This is the mower's top cover behind the control lid; it comes off to reach the battery. Datum: the ground under the rear axle, x toward the tail.

It fills an opening in the shell with a half width of 119 mm at x -130, 108 at 20 and 89 at 83. In front it meets the control lid's edge at x -136, 257 mm high at the middle; fingers must get under that edge. The lid's rear wall reaches down to 246 there, close above the control panel.

Fixings: posts for 3.5 mm screws at (-144, ±100), 215 high; slots at (105, ±58), open from 215 to 219. The control panel, held by four screws, covers the posts and comes off first.

The stop key, 46 x 74 mm, stands at (-33, 0). Springs push it up with 5 N, and its flange, 51 x 79, must stop at 259.5. The tower below it reaches 246. Two 3 mm rain pins stand at (70, ±4) where water collects.

Sun and hosing. 100,000 a year.

The cover should come off with few screws, so only the front has them: two, besides the control panel's four. Two tongues, 3.5 mm thick, slip into the rear slots, and the cover tilts out.

It is a crowned ASA shell with a 2.5 mm wall; ASA stands sun without paint. A hollow in the front edge, 17 mm deep and 15 mm long, leads fingers under the control lid. Its floor lies level at 240 mm: a hollow 8 mm deep would end at 249.4, 3.6 above the foot of the lid's rear wall, and the control panel lies right below that foot. So two notches, each 80 mm wide, are asked of the neighbours' designers: one in the lid's rear wall, up to the lid's 2.5 mm skin, and one in the control panel's rear rim, down to 240 mm. With both, fingers, some 12 mm thick, have about 14 mm of height; without them, they don't get under the lid.

Round the stop key a collar rises to 268 mm. Its opening leaves 0.4 to 0.5 mm round the key, and its lower edge at 259.5 mm catches the flange by nearly 2 mm on each side. The key therefore drops in from below and can't come out on top.

The rain pins stand in a cup of 10 x 17 mm that holds a few drops. Below it, two posts hold the pins over 10 mm in 3.05 mm holes, and the pins are glued in. A press into 2.9 mm holes would be too tight: 0.1 mm on 3 mm stretches the ASA by 3.3%, about its yield, where some 1% is safe for long, so the posts could crack.

At the rear, the skin dips to a recess with two fins and a back wall. Between the fins, the back wall has a gap, 6 mm wide and down to the skin, that drains the recess over the cover's rear edge. Behind a closed wall, about 2.5 ml of water would stand there, up to 6.5 mm deep, and flood the rain cup.

The part in build123d (millimetres):

```python
"""Canopy."""

import math
from build123d import *

WALL = 3.5
TRIM_WALL = 2.5
TRIM_BLEND = TRIM_WALL / 2
RIB_BLEND = 0.8
SUB, CUT = Mode.SUBTRACT, Mode.INTERSECT
CANOPY_ROWS = [
    (-290, 227, 75, 222, 104, 217), (-266, 233, 76, 228, 106, 223), (-202, 246, 76, 241, 116, 233), (-135, 257.5, 80, 253, 118, 243.5),
    (-74, 264, 80, 259.5, 116, 249), (-13, 265, 78, 260, 111, 252), (43, 257, 74, 253, 104, 249), (102, 240, 70, 237, 98, 234)]
COVER_X = -136
CANOPY_PLAN = [(COVER_X + 0.6, 118.6, 2), (20, 107.6, 300), (96, 84, 5)]
CANOPY_FOOT_Z = 215
GRIP_PLAN, GRIP_Z = [(-150, 76, 0), (-121, 70, 6)], 240
VENT_RIB_Y, VENT_RIB_Z, VENT_RIB_X = 21, 253.5, 48
STOP_X = -33
STOP_L = 46
STOP_W = 74
STOP_RIM_Z = 268
CANOPY_SCREWS, CANOPY_TONGUES = [(-144, 100)], [(105, 58)]
RAIN_PINS = [(70, 4)]
RAIN_Z = 245.5
RAIN_CUP = (10, 17)
MEDIUM = (3.5, 2.8, 4, 7.2)


def tan(degrees):
    return math.tan(math.radians(degrees))


def pairs(points):
    """Each point on the left and on the right side."""
    return [(p[0], side * p[1], *p[2:]) for p in points for side in (-1, 1)]


def both(half):
    """The whole outline from its half."""
    return half + [(x, -y, r) for x, y, r in reversed(half) if y]


def oblong(x, y, length, width, r=0):
    return [(x + i * length / 2, y + j * width / 2, r) for i, j in ((-1, -1), (1, -1), (1, 1), (-1, 1))]


def outline(corners, z=0, grow=0):
    """A closed wire of lines and arcs at height z, offset outward by grow."""
    points = [Vector(x, y, z) for x, y, _ in corners]
    hand = math.copysign(1, sum(a.cross(b).Z for a, b in zip(points, points[1:] + points[:1])))
    arcs = []
    for k, (p, (_, _, r)) in enumerate(zip(points, corners)):
        come, go = p - points[k - 1], points[(k + 1) % len(points)] - p
        a, b = come.normalized(), go.normalized()
        turn = math.atan2(a.cross(b).Z, a.dot(b))
        out = Vector(a.Y + b.Y, -a.X - b.X).normalized() * hand
        p, convex, lead = p + out * (grow / math.cos(turn / 2)), math.copysign(1, turn * hand), math.tan(abs(turn) / 2)
        r = max(min(r, 0.49 * min(come.length, go.length) / lead) + grow * convex, 0.3) if r else 0
        arcs.append((p - a * (r * lead), p - out * (convex * r * (1 / math.cos(turn / 2) - 1)), p + b * (r * lead)) if r else (p,))
    edges = []
    for here, following in zip(arcs, arcs[1:] + arcs[:1]):
        if len(here) > 1:
            edges.append(Edge.make_three_point_arc(*here))
        edges.append(Edge.make_line(here[-1], following[0]))
    return Wire(edges)


def stack(*levels):
    """A solid ruled through outlines, each given as (corners, z, grow)."""
    return Solid.make_loft([outline(*level) for level in levels], ruled=True)


def prism(corners, root, tip, draft=1, grow=0):
    """An outline drawn from height root to height tip, narrowing by its draft."""
    if not draft:
        return Solid.extrude(Face(outline(corners, root, grow)), (0, 0, tip - root))
    return stack((corners, root, grow), (corners, tip, grow - abs(tip - root) * tan(draft)))


def pin(x, y, z0, z1, d):
    return Solid.make_cylinder(d / 2, abs(z1 - z0), Plane((x, y, min(z0, z1))))


def post(x, y, root, tip, d, draft=0.8):
    """A round post of diameter d at its tip, thicker at its root by the draft."""
    height = abs(tip - root)
    return Solid.make_cone(d / 2 + height * tan(draft), d / 2, height, Plane((x, y, root), z_dir=(0, 0, tip - root)))


def creases(solid, inside=False):
    """The sharp edges of a solid: its outside corners, or its inside ones."""
    sides = {}
    for face in solid.faces():
        for edge in face.edges():
            sides.setdefault(edge, []).append((face.normal_at(edge @ 0.5), edge % 0.5))
    return [edge for edge, met in sides.items() if len(met) == 2 and met[0][0].cross(met[1][0]).dot(met[0][1]) * (-1 if inside else 1) > 0.5]


def smooth(rows, x):
    """The row at x, on a smooth curve through the given rows."""
    k = max(0, min(len(rows) - 2, sum(row[0] <= x for row in rows) - 1))
    step = rows[k + 1][0] - rows[k][0]
    t = (x - rows[k][0]) / step

    def slope(i, column):
        near = [j for j in (i - 1, i) if 0 <= j < len(rows) - 1]
        weights = [1 / (rows[j + 1][0] - rows[j][0]) for j in near]
        return sum(w * w * (rows[j + 1][column] - rows[j][column]) for j, w in zip(near, weights)) / sum(weights)

    return [(1 + 2 * t) * (1 - t) ** 2 * rows[k][c] + t * t * (3 - 2 * t) * rows[k + 1][c]
            + step * t * (1 - t) * ((1 - t) * slope(k, c) - t * slope(k + 1, c)) for c in range(1, len(rows[0]))]


def within(corners, x, y):
    sides = zip(corners, corners[1:] + corners[:1])
    return sum((a[1] > y) != (b[1] > y) and x < a[0] + (y - a[1]) * (b[0] - a[0]) / (b[1] - a[1]) for a, b in sides) % 2 == 1


def crowned(rows, drop=0):
    """A body with a crowned top between two creases and a facet on each side."""
    sections, count = [], 14 if len(rows) > 2 else 1
    for k in range(count + 1):
        x = rows[0][0] + k * (rows[-1][0] - rows[0][0]) / count
        crown, y1, z1, y2, z2 = smooth(rows, x)
        edge_z = z1 + (z2 - z1) * (130 - y1) / (y2 - y1) - drop
        corners = [(x, y1, z1 - drop), (x, 130, edge_z), (x, 130, 180 - drop), (x, -130, 180 - drop), (x, -130, edge_z), (x, -y1, z1 - drop)]
        top = Edge.make_bezier(corners[-1], (x, 0, 2 * crown - z1 - drop), corners[0])
        sections.append(Wire([top, *(Edge.make_line(a, b) for a, b in zip(corners, corners[1:]))]))
    return Solid.make_loft(sections)


def crowned_z(rows, x, y):
    crown, y1, z1, y2, z2 = smooth(rows, x)
    return crown - (crown - z1) * (y / y1) ** 2 if abs(y) < y1 else z1 + (z2 - z1) * (abs(y) - y1) / (y2 - y1)


def eased(rows, drop):
    """The room under a crowned body, with the two creases smoothed out."""
    sections, count = [], 14 if len(rows) > 2 else 1
    for k in range(count + 1):
        x = rows[0][0] + k * (rows[-1][0] - rows[0][0]) / count
        points = [(x, y, crowned_z(rows, x, y) - drop) for y in range(-130, 131, 13)]
        box = Wire.make_polygon([points[-1], (x, 130, 180 - drop), (x, -130, 180 - drop), points[0]], close=False)
        sections.append(Wire([Edge.make_spline(points, parameters=range(len(points))), *box.edges()]))
    return Solid.make_loft(sections)


def stop_outline():
    return oblong(STOP_X, 0, STOP_L, STOP_W, 8)


def finger_grip(depth):
    """The hollow in the canopy's front edge that leads fingers under the control lid."""
    return prism(both(GRIP_PLAN), 280, GRIP_Z - depth, 2, 1 + depth)


def rain_cup(depth=0):
    """The hollow in which a few drops bridge the two electrodes."""
    return prism(oblong(RAIN_PINS[0][0], 0, *RAIN_CUP, 4), RAIN_Z - depth, 260, -8, depth)


def canopy_room(depth=TRIM_WALL):
    with BuildPart() as room:
        add(eased(CANOPY_ROWS, 1.04 * depth))
        add(prism(both([(x, y, max(r, depth + 2)) for x, y, r in CANOPY_PLAN]), CANOPY_FOOT_Z - 1, 280, 1, 0.3 - depth), mode=CUT)
        fillet([edge for edge in creases(room.part) if (edge @ 0.5).Z > CANOPY_FOOT_Z], TRIM_BLEND)
        add([finger_grip(depth), rain_cup(depth)], mode=SUB)
        fillet(max((edge for edge in creases(room.part) if (edge @ 0.5).Z > CANOPY_FOOT_Z), key=lambda edge: edge.length), TRIM_BLEND)  # under the finger grip
    return room.solid()


with BuildPart() as canopy:
    add(crowned(CANOPY_ROWS))
    add(prism(both(CANOPY_PLAN), CANOPY_FOOT_Z, 280, 1, 0.3), mode=CUT)
    add(finger_grip(0), mode=SUB)
    add([prism(oblong((VENT_RIB_X + 94) / 2, y, 94 - VENT_RIB_X, 4.4, 0), 238, VENT_RIB_Z, 2) for y in (-VENT_RIB_Y, VENT_RIB_Y)])
    add([prism(oblong(93.2, y, 2.6, 77, 0), 232, 249.5, 1) for y in (-41.5, 41.5)])  # the vent's back wall, with a gap that drains the recess
    add(canopy_room(), mode=SUB)
    add(prism(stop_outline(), STOP_RIM_Z - 8.5, STOP_RIM_Z, 3, 3.9))
    fillet([edge for edge in creases(canopy.part, inside=True) if within(oblong(STOP_X, 0, 70, 90), (edge @ 0.5).X, (edge @ 0.5).Y)], RIB_BLEND)
    add(prism(stop_outline(), 250, 280, 0.6, 0.7), mode=SUB)
    add(rain_cup(), mode=SUB)
    add([post(x, y, RAIN_Z - 1, RAIN_Z - 10, 6.4) for x, y in pairs(RAIN_PINS)])
    add([pin(x, y, RAIN_Z - 11, RAIN_Z + 1, 3.05) for x, y in pairs(RAIN_PINS)], mode=SUB)  # the 3 mm pins are glued in
    add([prism(oblong(x, y, 19, 13, 3), CANOPY_FOOT_Z, CANOPY_FOOT_Z + WALL, 2) for x, y in pairs(CANOPY_SCREWS)])
    add([prism(oblong(x - 3, y, 15, 13, 2), CANOPY_FOOT_Z, CANOPY_FOOT_Z + WALL, 2) for x, y in pairs(CANOPY_TONGUES)])  # it tilts out from under the tail
    add([pin(x, y, 210, 225, MEDIUM[2]) for x, y in pairs(CANOPY_SCREWS)], mode=SUB)

result = canopy.part
```
